- Carries the overhung axle of one driven wheel, so that the gearmotor's shaft passes only torque.
- Datum: the outboard face of the motor bracket, on the axle line.
- Bracket: four 5.5 mm holes on a 58 mm circle at 45°, and two holes for 4 mm dowels on the same circle, level with the axle.
- Four screw heads stand 2.2 mm out of the bracket, within a 40 mm circle.
- A 25 mm coupling turns between 4 and 34 mm; a key must reach its set screw at 29 mm.
- Two 12 × 28 × 8 mm bearings start at 37 and 51 mm.
- The wheel turns from 63 mm outward. Its screw heads leave a 42 mm circle free from 61 mm.
- Wheel load: 250 N upward at 91 mm, with 71 N sideways at the floor, 76 mm below the axle.
- Dry rooms, some dust; 80 a year.

Both bearings must be in line, so they share one 28 mm bore, cut in a single chucking. I turn the housing from 6061-T6 bar and anodise it.

A shoulder at 37 mm stops the inner bearing. A circlip groove, 1.3 mm wide at 59.15 mm, holds the outer one. Behind the shoulder a 26 mm bore clears the coupling by 0.5 mm all round, and an 8 mm cross hole at 29 mm lets the key in. A recess 42 mm across and 3.5 mm deep takes the screw heads.

The barrel is 38 mm across, which clears the wheel's turning screws by about 2 mm and leaves 5 mm of wall round the bearings. At its root the load gives (250 × 79 + 71 × 76) / 4,200 = 6 MPa, so stiffness and room set the size, not strength. It ends at 62.5 mm, just short of the wheel.

The 70 mm flange is 10 mm thick and threaded M5 right through, two diameters deep. Two dowels keep the axle in line with the motor.

CAD program (CadQuery, mm):

```python
"""Bearing housing."""

import math
import cadquery as cq

EDGE = 0.5  # lead-in chamfer of turned pieces
MOTOR_FACE = 145
BRACKET_T = 4
BEARING_D = 28
BEARING_W = 8
COUPLING_AT = 153
COUPLING_L = 30
COUPLING_SCREW = 5
SLEEVE_L = 6
BEARING_AT = (186, 186 + BEARING_W + SLEEVE_L)
BEARING_END = BEARING_AT[1] + BEARING_W
HOUSING_AT = MOTOR_FACE + BRACKET_T
HOUSING_L, HOUSING_D, HOUSING_FLANGE_D, HOUSING_FLANGE, HOUSING_PCD = 62.5, 38, 70, 10, 58
HOUSING_RECESS_D, HOUSING_RECESS, HOUSING_BORE, HOUSING_ROOT, ACCESS_D = 42, 3.5, 26, 2, 8
HOUSING_SHOULDER = BEARING_AT[0] - HOUSING_AT
ACCESS_AT = COUPLING_AT + COUPLING_L - COUPLING_SCREW - HOUSING_AT
CIRCLIP_GROOVE = 29.4
CIRCLIP_SLOT = 1.3
CIRCLIP_AT = BEARING_END + 0.15
DOWEL_D = 4
DOWEL_TIGHT = DOWEL_D - 0.02


def polar(radius, degrees):
    return radius * math.cos(math.radians(degrees)), radius * math.sin(math.radians(degrees))


def circle(diameter, count, start=0):
    return [polar(diameter / 2, start + 360 * k / count) for k in range(count)]


HOUSING_SCREWS = circle(HOUSING_PCD, 4, 45)
DOWELS = circle(HOUSING_PCD, 2)


def holes(diameter, points, plane="XY"):
    return cq.Workplane(plane).pushPoints(points).circle(diameter / 2)


def half_section(*points):
    """Half the section of a round piece, as (radius, z)."""
    return cq.Workplane("XZ").polyline(points).close()


rim, barrel, seat, groove = HOUSING_FLANGE_D / 2, HOUSING_D / 2, BEARING_D / 2, CIRCLIP_AT - HOUSING_AT
housing = (
    half_section((HOUSING_RECESS_D / 2, 0), (rim - EDGE, 0), (rim, EDGE), (rim, HOUSING_FLANGE - EDGE), (rim - EDGE, HOUSING_FLANGE), (barrel + HOUSING_ROOT, HOUSING_FLANGE), (barrel, HOUSING_FLANGE + HOUSING_ROOT),
                 (barrel, HOUSING_L - EDGE), (barrel - EDGE, HOUSING_L), (seat + EDGE, HOUSING_L), (seat, HOUSING_L - EDGE),
                 (seat, groove + CIRCLIP_SLOT), (CIRCLIP_GROOVE / 2, groove + CIRCLIP_SLOT), (CIRCLIP_GROOVE / 2, groove), (seat, groove),
                 (seat, HOUSING_SHOULDER), (HOUSING_BORE / 2, HOUSING_SHOULDER), (HOUSING_BORE / 2, HOUSING_RECESS), (HOUSING_RECESS_D / 2, HOUSING_RECESS))
    .revolve(360, (0, 0, 0), (0, 1, 0))
    .cut(holes(5, HOUSING_SCREWS).extrude(HOUSING_FLANGE))  # M5
    .cut(holes(DOWEL_TIGHT, DOWELS).extrude(HOUSING_FLANGE))
    .cut(holes(ACCESS_D, [(0, ACCESS_AT)], "YZ").extrude(rim))  # the key reaches the coupling's set screw
)

result = housing
```
